Please design the ball on which a 40 t trailer's neck rests and turns. It stands upright on the tug's lift and rises into a greased bronze socket.

All heights are from the ball's centre. The socket is a 70 mm half sphere. Below it a funnel opens from 70 mm at -10 to 117 mm at -25. The neck turns 90 degrees each way and tilts 3 degrees in any direction.

The lift plate's top is at -52. It has a 60 mm bore, 35 mm deep with a 1 mm chamfer at its mouth, and below that 15 mm of plate with a hole for one M16 screw from underneath. A cover sheet on the plate leaves a 78 mm opening.

The neck presses down with up to 127 kN and pulls sideways with up to 27 kN in any direction. Expect dust and old grease. Five a year are needed.

Everything here is round, so I turn it in one piece from tempered 42CrMo4 bar and blacken it. The ball is 69.9 mm, which leaves 0.1 mm for grease in the socket.

Below the ball a 30 degree cone runs into a 48 mm waist, which keeps clear of the funnel as the neck tilts. The waist's foot, 42 mm below the centre, is the weakest place. 27 kN x 42 mm gives 104 MPa of bending and 127 kN another 70, together 174 MPa. That is easy for this steel, and a 3 mm fillet softens the corner.

A 76 mm collar, 10 mm thick, carries the load onto the plate at a mean of about 84 MPa and fits the cover's opening. The shank is 59.95 mm and takes the side pull in the bore. At 34 mm it is 1 mm shorter than the bore, so the collar always seats first. The M16 thread in its end only has to hold the ball down.

CAD program (FreeCAD, mm):

```python
"""Coupling ball. Drawn about the ball's centre."""

import math
import FreeCAD as App
import Part
from FreeCAD import Vector

PITCH = {3: 0.5, 4: 0.7, 5: 0.8, 6: 1, 8: 1.25, 10: 1.5, 12: 1.75, 16: 2, 20: 2.5}  # ISO coarse threads
LEAD = 1  # lead-in chamfers
PIN_THREAD = 30
SHEET = 4
BRIDGE_TOP = 607
LIFT_TOP = BRIDGE_TOP - SHEET
SHAFT_PLAY = 0.05
BALL_D, BALL_Z, BALL_PLAY = 70, 655, 0.1
PIN_WAIST, PIN_CONE, PIN_ROOT, PIN_COLLAR, PIN_COLLAR_T = 48, 30, 3, 76, 10
PIN_SHANK = 60
PIN_SHANK_L = 34


def tapped(d, deep):
    """A blind tapped hole that runs down from the origin, drilled three pitches past its thread."""
    down = Vector(0, 0, -1)
    thread = Part.makeCylinder(d / 2, deep, Vector(0, 0, 0), down)
    drill = Part.makeCylinder(round(d - PITCH[d], 1) / 2, deep + 3 * PITCH[d], Vector(0, 0, 0), down)
    return thread.fuse(drill).removeSplitter()


BALL_R = (BALL_D - BALL_PLAY) / 2
BALL_END = Vector(BALL_R * math.cos(math.radians(PIN_CONE)), 0, -BALL_R * math.sin(math.radians(PIN_CONE)))  # where the ball runs into its cone
WAIST_Z = BALL_END.z - (BALL_END.x - PIN_WAIST / 2) / math.tan(math.radians(PIN_CONE))
COLLAR_Z, SHANK_R = LIFT_TOP - BALL_Z, (PIN_SHANK - SHAFT_PLAY) / 2

top, foot = COLLAR_Z + PIN_COLLAR_T, COLLAR_Z - PIN_SHANK_L

pole = Vector(0, 0, BALL_R)
ball_mid = math.radians((90 - PIN_CONE) / 2)
ball = Part.Arc(pole, Vector(BALL_R * math.cos(ball_mid), 0, BALL_R * math.sin(ball_mid)), BALL_END)

root_start = Vector(PIN_WAIST / 2, 0, top + PIN_ROOT)
root_end = Vector(PIN_WAIST / 2 + PIN_ROOT, 0, top)
root_in = PIN_ROOT * (1 - math.sqrt(0.5))
root = Part.Arc(root_start, Vector(PIN_WAIST / 2 + root_in, 0, top + root_in), root_end)

waist = Part.makePolygon([BALL_END, Vector(PIN_WAIST / 2, 0, WAIST_Z), root_start])
shank = Part.makePolygon([
    root_end,
    Vector(PIN_COLLAR / 2, 0, top),
    Vector(PIN_COLLAR / 2, 0, COLLAR_Z),
    Vector(SHANK_R, 0, COLLAR_Z),
    Vector(SHANK_R, 0, foot + LEAD),
    Vector(SHANK_R - LEAD, 0, foot),
    Vector(0, 0, foot),
    pole,
])
half = Part.Face(Part.Wire([ball.toShape()] + waist.Edges + [root.toShape()] + shank.Edges))
pin = half.revolve(Vector(0, 0, 0), Vector(0, 0, 1), 360)

hole = tapped(16, PIN_THREAD)
hole.Placement = App.Placement(Vector(0, 0, foot), App.Rotation(Vector(1, 0, 0), 180))
pin = pin.cut(hole)

result = pin
Part.show(result)
```
